Two lifting points are needed on top of a transformer's conservator, a level drum 460 mm in diameter and 1500 long with a 4 mm wall. They stand on its crown, 440 mm to either side of the middle, and both are the same part.

A two-leg sling lifts the drum onto the transformer, and off again for repair. At worst it is still full of oil and weighs about 3.3 kN by estimate. That is 1.65 kN upward at each point. With the sling's legs at 45°, each point is also pulled with 1.65 kN toward the other, along the drum. The sling's shackles need room above the crown; nothing else stands near.

The points stay on the drum, in the weather, for good. Quantity: 400 a year.

The sling pulls up and along the drum, so the lug is a plate that stands lengthwise on the crown, with its strong side in line with the pull. I cut it by laser from 10 mm S235 and weld it to a rolled pad of the same steel, which is welded to the drum.

Standing this way, it also needs no shaped foot. Over its 10 mm of thickness the pad's curve falls away by only 0.05 mm, so a straight edge fits.

The foot is 46 long. The 20 mm hole sits 36 above the drum and so 28 above the pad, which leaves 18 mm under the hole for the shackle. The top is rounded about the hole, with 13 mm of metal left round it.

The foot is the upright plate's weakest place. The sideways pull bends it with 1,650 × 28 / (10 × 46² / 6) = 13 MPa, and the lift adds 1,650 / 460 = 4 MPa. Set across the drum, the same plate would see 1,650 × 28 / (46 × 10² / 6) = 60 MPa from bending alone.

The drum's 4 mm wall is weaker still, and the upright plate can't safely be welded straight to it. The bending and half the lift would pull at the foot's outer end with about 1,650 × 36 / 31 + 825 = 2,740 N. Taken as a point load on a thin cylinder, that gives up to 2.8 × 2,740 / 4² = 480 MPa, and S235 yields at 235. So the plate stands on a pad of 8 mm S235, 120 along the drum and 100 across, rolled to the drum and welded to it all round. On the pad the hole is only 28 above the foot, and the pull at the foot's end is 1,650 × 28 / 31 + 825 = 2,315 N. It is outward and the pad is held at its edges only, so under the foot the pad takes it alone, with 2.8 × 2,315 / 8² = 101 MPa. Even if the pad hung on the wall by its four corners, each outer one would pull with (1,650 × 36 / 120 + 825) / 2 = 660 N, and the wall would see 2.8 × 660 / 4² = 116 MPa.

The part in build123d (millimetres):

```python
"""Drum lug on its pad. It stands lengthwise on the drum's crown; here it lies flat, with x along the drum and y up from the crown."""

from build123d import *

DRUM_LUG_H = 36
DRUM_LUG_W = 46
DRUM_LUG_T = 10
DRUM_LUG_HOLE = 20
DRUM_LUG_PAD = (120, 100, 8)  # along the drum, across it, thickness; it spares the drum's thin wall
DRUM_R = 230


def flat(outline, t, holes=()):
    """An outline with holes (x, y, d), t thick from z = 0."""
    with BuildPart() as part:
        with BuildSketch():
            add(outline)
            for size in sorted({d for _, _, d in holes}):
                with Locations(*[(x, y) for x, y, d in holes if d == size]):
                    Circle(size / 2, mode=Mode.SUBTRACT)
        extrude(amount=t, dir=(0, 0, 1))
    return part.part


with BuildSketch() as outline:
    with Locations((0, DRUM_LUG_PAD[2] / 2)):  # drawn from within the pad, as one solid; the plate is cut to stand on it
        Rectangle(DRUM_LUG_W, DRUM_LUG_H - DRUM_LUG_PAD[2] / 2, align=(Align.CENTER, Align.MIN))
    with Locations((0, DRUM_LUG_H)):
        Circle(DRUM_LUG_W / 2)

with BuildPart() as lug:
    add(flat(outline.sketch, DRUM_LUG_T, [(0, DRUM_LUG_H, DRUM_LUG_HOLE)]))
    with BuildSketch(Plane.YZ):  # the pad, rolled to the drum
        with Locations((-DRUM_R, DRUM_LUG_T / 2)):
            Circle(DRUM_R + DRUM_LUG_PAD[2])
            Circle(DRUM_R, mode=Mode.SUBTRACT)
        with Locations((0, DRUM_LUG_T / 2)):
            Rectangle(DRUM_R, DRUM_LUG_PAD[1], mode=Mode.INTERSECT)
    extrude(amount=DRUM_LUG_PAD[0] / 2, both=True)

result = lug.part
```
